If the forks catch on something while lowering, the two lift chains go slack and could climb off their sheaves. This part must prevent that. It rides on the crosshead at the top of the ram's rod.

Datum: the rod's axis and the crosshead's flat top, in mm. The rod's spigot, 25 in diameter, comes through and ends 3 above that top, with an M10 thread in its end for a screw and a 44 mm washer. The sheaves lie on both sides, from 42 to 78 off the axis, and turn about an axis 25 below the top. Their flanges reach 37 above it and the chains' backs 41. A chain has to rise 8 to pass a flange.

Only a slack chain's weight acts on it. 300 a year.

Strength hardly matters, but the gap does. The wings' undersides lie 44 mm above the crosshead, 3 mm over the chains. A slack chain can lift by 3 of the 8 mm that it needs to leave the groove.

One strip of 4 mm S235, 50 mm wide, does it all. Its flat middle sits on the crosshead, two legs rise between the sheaves with 3 mm to each, and two wings reach outward to 78 mm, the sheaves' outer faces. All four bends have a 4 mm inside radius. The wings are bent first, while the strip is still flat in the middle.

The 25.5 mm hole drops over the spigot. As the spigot stands up by only 3 mm, the washer presses on the 4 mm plate and clamps it. One screw releases the part when a chain has to be changed.

CAD program (build123d, mm):

```python
"""Chain keeper. Reaches over both sheaves, too close for a slack chain to pass a flange."""

import math
from build123d import *

def sin(degrees):
    return math.sin(math.radians(degrees))


def tan(degrees):
    return math.tan(math.radians(degrees))


sheave_x = 60
sheave_w = 36
chain_r = 60
chain_h = 12
crosshead_h = 50
spigot_d = 25
keeper_t, keeper_w, keeper_gap = 4, 50, 3
CUT = Mode.SUBTRACT


def on(z, points):
    return [Pos(x, y, z) for x, y in points]


def across(y):
    """Places a plate drawn in (x, z); its thickness runs toward -y."""
    return Location(Plane.XZ.offset(-y))


def outline(corners):
    """A face through corners (x, y) or (x, y, radius)."""
    spans = []
    for before, here, after in zip([corners[-1], *corners], corners, [*corners[1:], corners[0]]):
        point = Vector(*here[:2])
        if len(here) == 2:
            spans.append([point])
            continue
        back, ahead = (Vector(*before[:2]) - point).normalized(), (Vector(*after[:2]) - point).normalized()
        half = back.get_angle(ahead) / 2
        reach = here[2] / tan(half)
        spans.append([point + back * reach, point + (back + ahead).normalized() * (here[2] / sin(half) - here[2]), point + ahead * reach])
    edges = []
    for span, following in zip(spans, [*spans[1:], spans[0]]):
        if len(span) == 3:
            edges.append(Edge.make_three_point_arc(*span))
        if (following[0] - span[-1]).length > 1e-5:
            edges.append(Edge.make_line(span[-1], following[0]))
    face = Face(Wire(edges))
    return face if face.normal_at().Z > 0 else -face


def spun(profile):
    """The solid of a profile (r, z) about z."""
    return Solid.revolve(Plane.XZ * outline(profile), 360, Axis.Z)


def bore(places, profile):
    with Locations(*places):
        add(spun(profile), mode=CUT)


def drill(places, d, depth, point=False):
    bore(places, [(0, 0), (0, -depth - point * 0.3 * d), (d / 2, -depth), (d / 2, 0)])


def bent_strip(corners, thickness):
    """The section of a bent plate whose outer face runs through corners, with the metal on its left; a corner's third number is that face's radius."""
    points = [Vector(*c[:2]) for c in corners]
    lefts = [Vector(0, 0, 1).cross((b - a).normalized()) for a, b in zip(points, points[1:])]
    inner = []
    for corner, point, a, b in zip(corners, points, [lefts[0], *lefts], [*lefts, lefts[-1]]):
        spot = point + (a + b) * (thickness / (1 + a.dot(b)))
        inner.append((spot.X, spot.Y, *(r - math.copysign(thickness, a.cross(b).Z) for r in corner[2:])))
    return outline([*corners, *inner[::-1]])


x, wing, z = sheave_x - sheave_w / 2 - keeper_gap, sheave_x + sheave_w / 2, chain_r + chain_h / 2 + keeper_gap - crosshead_h / 2
half = [(x, 0, 2 * keeper_t), (x, z, keeper_t), (wing, z)]
with BuildPart() as keeper:
    extrude(across(0) * bent_strip([*((-a, *rest) for a, *rest in half[::-1]), *half], keeper_t), keeper_w / 2, both=True)
    drill(on(keeper_t, [(0, 0)]), spigot_d + 0.5, keeper_t)

result = keeper.part
```
